- Job: driven wheel of a 430 g toy robot; carries about 1.6 N and up to 0.076 N m.
- Datum: the rim's inner edge, z outward along the axle. The robot's body ends at z = -1.2.
- Axle: 9 mm round with two flats 6 mm apart, from z = -1.2 to 19.1. There, two sprung barbs stand 0.6 mm proud; the tip ends at z = 25.4. The axle can give way inward while the wheel is pushed on.
- Tyre: a soft ring, 64 mm bore as made, 14.6 mm wide, 70 mm outside when fitted. A child stretches it on; it must not walk off sideways.
- The axle's tip may show, but shouldn't stick out.
- Opaque grey, indoor use, falls from a table.
- 300,000 a year.

The wheel has to turn with the axle, snap on by hand and keep a stretched tyre in place. At 300,000 a year it is moulded in ABS.

The rim is 65.4 mm across, so the tyre sits about 2% stretched. Four lugs on each edge, 1.5 mm high, leave 14.8 mm for the 14.6 mm tyre. A full flange on both edges would lock the rim in its mould. So the lugs take turns, each 38 degrees wide and 45 degrees from the next on the other edge, and both sets draw straight. They end 0.8 mm below the tread's crown.

The bore copies the axle's flats. Its draft closes the clearance from about 0.25 mm a side at the mouth to 0.05 at the hub's floor, where the fit counts. That floor lies at 18.5, so the barbs spring out 0.6 mm past it. The hub rises to 26.6 round the tip and shields it. Behind the face, three ribs tie the sleeve to the rim.

CAD program (build123d, mm):

```python
"""Wheel."""

import math
from build123d import *

WALL = 1.7
DRAFT = 0.7  # degrees, unless pad() or rod() is given another
RIM_R, LUG_R, LUG_ANGLE, LUG_T = 32.7, 34.2, 38, 1.2
TYRE_W = 14.6
WHEEL_FACE = [(32.5, 16.3), (31.6, 18.4, 3), (26.5, 21.2, 8), (20.2, 21.8, 0.8), (19, 20.6), (13.6, 20.9)]  # radius, height
HUB_R, HUB_H, HUB_BORE, HUB_FLOOR = 13, 26.6, 16.4, 18.5
WHEEL_HOLE_D, WHEEL_HOLE_R = 6.8, 21
WHEEL_PAD = (26.8, 31, 20, 21)  # two between each pair of spokes: from, to, angle off the middle, angle
WHEEL_LINE, WHEEL_LINE_Z = 0.6, 20.3  # grooves round the hub: width and floor
AXLE_D = 9
AXLE_FLAT = 6
CUT, KEEP = Mode.SUBTRACT, Mode.INTERSECT


def outline(corners, grow=0.0):
    """A closed wire through corners (u, v) or (u, v, radius), grown outward."""
    points = [Vector(c[0], c[1]) for c in corners]
    turn = math.copysign(1, sum(p.cross(q).Z for p, q in zip(points, points[1:] + points[:1])))
    ways = [(q - p).normalized() for p, q in zip(points, points[1:] + points[:1])]
    tips, cuts, bends = [], [], []
    for k, corner in enumerate(corners):
        a, b = ways[k - 1], ways[k]
        bend = math.atan2(a.cross(b).Z, a.dot(b))
        tips.append(points[k] + Vector(a.Y + b.Y, -a.X - b.X) * (turn * grow / (1 + a.dot(b))))
        radius = max(corner[2] + grow * math.copysign(1, bend * turn), 0.2) if len(corner) > 2 else 0
        cuts.append(radius * math.tan(abs(bend) / 2))
        bends.append(abs(bend))
    count = len(corners)
    room = [min(1, 0.96 * (tips[(k + 1) % count] - tips[k]).length / (cuts[k] + cuts[(k + 1) % count] + 1e-9)) for k in range(count)]
    cuts = [cut * min(room[k - 1], room[k]) for k, cut in enumerate(cuts)]
    edges = []
    for k in range(count):
        start, end = tips[k] - ways[k - 1] * cuts[k], tips[k] + ways[k] * cuts[k]
        if cuts[k]:
            edges.append(Edge.make_three_point_arc(start, tips[k] + (ways[k] - ways[k - 1]).normalized() * (cuts[k] * math.tan(bends[k] / 4)), end))
        edges.append(Edge.make_line(end, tips[(k + 1) % count] - ways[k] * cuts[(k + 1) % count]))
    return Wire(edges)


def oblong(u0, u1, v0, v1, *radius):
    return [(u0, v0, *radius), (u1, v0, *radius), (u1, v1, *radius), (u0, v1, *radius)]


def polar(radius, angle, about=(0, 0)):
    return about[0] + radius * math.cos(math.radians(angle)), about[1] + radius * math.sin(math.radians(angle))


def stack(corners, levels, plane=Plane.XY):
    """A solid through one outline at levels (height, grow)."""
    return Solid.make_loft([plane.offset(h) * outline(corners, grow) for h, grow in levels], ruled=True)


def prism(corners, start, end, plane=Plane.XY, grow=0.0):
    return Solid.extrude(plane.offset(start) * Face(outline(corners, grow)), plane.z_dir * (end - start))


def pad(corners, start, end, plane=Plane.XY, grow=0.0, draft=DRAFT, edge=0.0):
    """An outline drawn from start to end, narrowing by the draft (widening, if that is negative), with a round edge at the end."""
    solid = stack(corners, [(start, grow), (end, grow - abs(end - start) * math.tan(math.radians(draft)))], plane)
    if edge:
        solid = solid.fillet(edge, solid.faces().sort_by(Axis(plane.origin, plane.z_dir * (end - start)))[-1].edges())
    return solid


def turned(profile, plane=Plane.XY, at=(0, 0), start=0, angle=360):
    """A profile of (radius, height) turned about the plane's normal."""
    return plane.location * Pos(*at) * Rot(0, 0, start) * Solid.revolve(Plane.XZ * Face(outline(profile)), angle, Axis.Z)


def rod(diameter, start, end, plane=Plane.XY, at=(0, 0), draft=DRAFT):
    """A round pin or hole of that diameter at start, narrowing toward end (widening, if the draft is negative)."""
    tip = diameter / 2 - abs(end - start) * math.tan(math.radians(draft))
    return turned([(0, start), (diameter / 2, start), (tip, end), (0, end)], plane, at, start=100)


def slab(x0, x1, y0, y1, z0, z1):
    return Solid.make_box(x1 - x0, y1 - y0, z1 - z0, Plane((x0, y0, z0)))


TYRE_Z = LUG_T + 0.1
SLEEVE_R = AXLE_D / 2 + 1.7
WHEEL_INSIDE = [(SLEEVE_R, -1), (SLEEVE_R + 0.2, HUB_FLOOR - WALL), (HUB_BORE / 2 + 1.3, HUB_FLOOR - WALL), (HUB_BORE / 2 + 1.5, HUB_H - 4), (HUB_R - 2.1, HUB_H - 4), (HUB_R - 1.7, 18.9), (25.8, 18.9, 6), (RIM_R - 2.1, 16.6, 2), (RIM_R - 1.8, -1)]
WHEEL_HOLES = [polar(WHEEL_HOLE_R, 180 + 120 * k) for k in range(3)]


def wheel_dish(lift=0.0):
    """The body under the wheel's face, or under that face moved outward."""
    return turned([(0, 10), (RIM_R - 2, 10), *((c[0] - 0.4, c[1] + lift, *c[2:]) for c in WHEEL_FACE[:3]), (WHEEL_FACE[3][0], WHEEL_FACE[3][1] + lift), (0, WHEEL_FACE[3][1] + lift)], start=10)


def wheel_lines():
    """The grooves between two spokes: a radial line, and on each side of it an arc that ends in a bar."""
    def bar(inner, outer, angle):
        return Rot(0, 0, angle) * slab(inner, outer, -WHEEL_LINE / 2, WHEEL_LINE / 2, WHEEL_LINE_Z, 23)

    with BuildPart() as lines:
        add(bar(14, 18.6, 0))
        for way in (-1, 1):
            add(turned(oblong(16.2, 16.2 + WHEEL_LINE, WHEEL_LINE_Z, 23), start=22 * way - 15, angle=30))
            add(bar(15.2, 17.8, 37 * way))
    return lines.part


def axle_bore(grow=0.0):
    with BuildPart() as bore:
        add(turned([(0, -2), (AXLE_D / 2 + 1.7 + grow, -2), (AXLE_D / 2 + 0.25 + grow, -0.5), (AXLE_D / 2 + 0.05 + grow, HUB_FLOOR + 0.5), (0, HUB_FLOOR + 0.5)]))
        add(pad(oblong(-AXLE_FLAT / 2, AXLE_FLAT / 2, -9, 9), -3, HUB_FLOOR + 1, grow=0.28 + grow, draft=0.6), mode=KEEP)
    return bore.part


top = TYRE_Z + TYRE_W + 0.1
with BuildPart() as wheel:
    with BuildSketch(Plane.XZ):
        add(Face(outline([(0, -1), (SLEEVE_R - 0.1, -1), (SLEEVE_R + 0.1, 0), (RIM_R, 0), *WHEEL_FACE, (HUB_R, 22), (HUB_R - 0.6, HUB_H - 1.6, 3), (HUB_R - 2.2, HUB_H, 1), (HUB_BORE / 2, HUB_H, 0.8), (HUB_BORE / 2 - 0.2, HUB_FLOOR), (0, HUB_FLOOR)])))
    revolve(axis=Axis.Z)
    for k in range(3):
        add(Rot(0, 0, 180 + 120 * k) * (prism([(13.2, -3), (20, -5.5, 5), (30, -7), (30, 7), (20, 5.5, 5), (13.2, 3)], 15, 30) & wheel_dish(0.9)))
        inner, outer, off, angle = WHEEL_PAD
        for way in (-1, 1):
            add(turned(oblong(inner, outer, 15, 30), start=120 * k + way * off - angle / 2, angle=angle) & wheel_dish(0.8))
        add(Rot(0, 0, 120 * k) * wheel_lines(), mode=CUT)
    with BuildPart(mode=Mode.PRIVATE) as room:
        add(turned(WHEEL_INSIDE))
        add([rod(WHEEL_HOLE_D + 2.6, 8.5, 25, at=at, draft=-DRAFT) for at in WHEEL_HOLES], mode=CUT)
        add([Rot(0, 0, 120 * k) * pad(oblong(0, RIM_R, -0.55, 0.55), 5, 25, draft=-0.55) for k in range(3)], mode=CUT)  # ribs
    add(room.part, mode=CUT)
    add([rod(WHEEL_HOLE_D - 0.3, 10, 25, at=at, draft=-DRAFT) for at in WHEEL_HOLES], mode=CUT)
    for k in range(4):  # lugs keep the tyre on; those of the two sides take turns, so that both draw
        add(turned([(RIM_R - 1, 0.3), (RIM_R + 0.03, 0.3), (RIM_R + 0.2, top), (LUG_R, top), (LUG_R - 0.2, top + LUG_T, 0.6), (RIM_R - 1.5, top + LUG_T + 0.6)], start=90 * k + 45 - LUG_ANGLE / 2, angle=LUG_ANGLE))
        add(turned([(RIM_R - 1, 0), (LUG_R, 0), (LUG_R - 0.1, LUG_T), (RIM_R - 1, LUG_T)], start=90 * k - LUG_ANGLE / 2, angle=LUG_ANGLE))
    add(axle_bore(), mode=CUT)

result = wheel.part
```
